A wafer heater is fed down a steel tube of 12 mm bore by two bare 2 mm leads, 4 mm to either side of the axis, at up to 40 V and 19 A, with a sheathed 1.5 mm thermocouple on the axis between them. This part keeps the three apart from each other and from the tube along its whole length: it stands on a steel foot at the tube's lower end, and the feedthrough from which the leads hang begins 532.2 mm above that foot. The space is at 5e-11 mbar, the foot sits just above a heater for wafers at up to 1000 °C, the tube is baked at 200 °C, and 12 machines are built a year.

Bare leads in a hot vacuum need an insulator that neither softens nor gives off gas, so this is a rod of alumina, in five equal lengths that stand on one another. Its section is the same from end to end, which suits extrusion; after firing it is cut in five, and each piece is ground to length and outside.

At 11.7 mm across, it leaves 0.15 mm all round in the tube. In one piece it wouldn't go in: extruded alumina commonly bows by some 3 mm per metre in firing, which is 1.6 mm over this length, and the tube allows 0.3 mm. So the fired rod is cut into five equal lengths, each then ground outside to 11.7 mm and threaded onto the leads in turn; the bow in each is only about 1.6 / 5² = 0.06 mm, which the grinding takes off outside and the play in the holes takes up inside. The program builds one length, and a machine takes five. Two 2.3 mm holes, 4 mm from the axis, take the leads, and a 1.8 mm hole the thermocouple. Each has 0.3 mm of play for threading over half a metre. Between a lead's hole and the thermocouple's remain 4 - 1.15 - 0.9 = 1.95 mm of ceramic, and 0.7 mm toward the tube, ample for 40 V. All three holes are open at both ends, so gas can be pumped out.

Each length is 106.34 mm, so the stack is 531.7 mm long and ends 0.5 mm below the feedthrough. Each is ground to length within 0.05 mm, so that five together are at most 0.25 mm too long and still clear it. Steel grows more than alumina, by about 10e-6 × 532 × 180 = 0.96 mm in the bake, so the gap widens and the stack isn't squeezed.

The model, in CadQuery:

```python
"""Lead insulator. Keeps the two leads and the thermocouple apart in the stem; one of five equal lengths, stacked on the leads"""

import cadquery as cq

STAGE_Z = 1855
STAGE_THICK = 30
STAGE_TOP = STAGE_Z + STAGE_THICK
HOUSING_H = 99
HEATER_LEAD_D = 2
HEATER_LEAD_Y = 4
STEM_D = 14
STEM_WALL = 1
FOOT_Z = 1433
FOOT_H = 20
INSULATOR_COUNT = 5  # a single rod would bow too far in firing to enter the stem

HEATER_LEADS = [(0, -HEATER_LEAD_Y), (0, HEATER_LEAD_Y)]
STEM_Z = FOOT_Z + FOOT_H

length = (STAGE_TOP + HOUSING_H - STEM_Z + 0.7) / INSULATOR_COUNT

result = (
    cq.Workplane("XY")
    .circle((STEM_D - 2 * STEM_WALL - 0.3) / 2)
    .circle(1.8 / 2)
    .pushPoints(HEATER_LEADS)
    .circle((HEATER_LEAD_D + 0.3) / 2)
    .extrude(length)
)
```
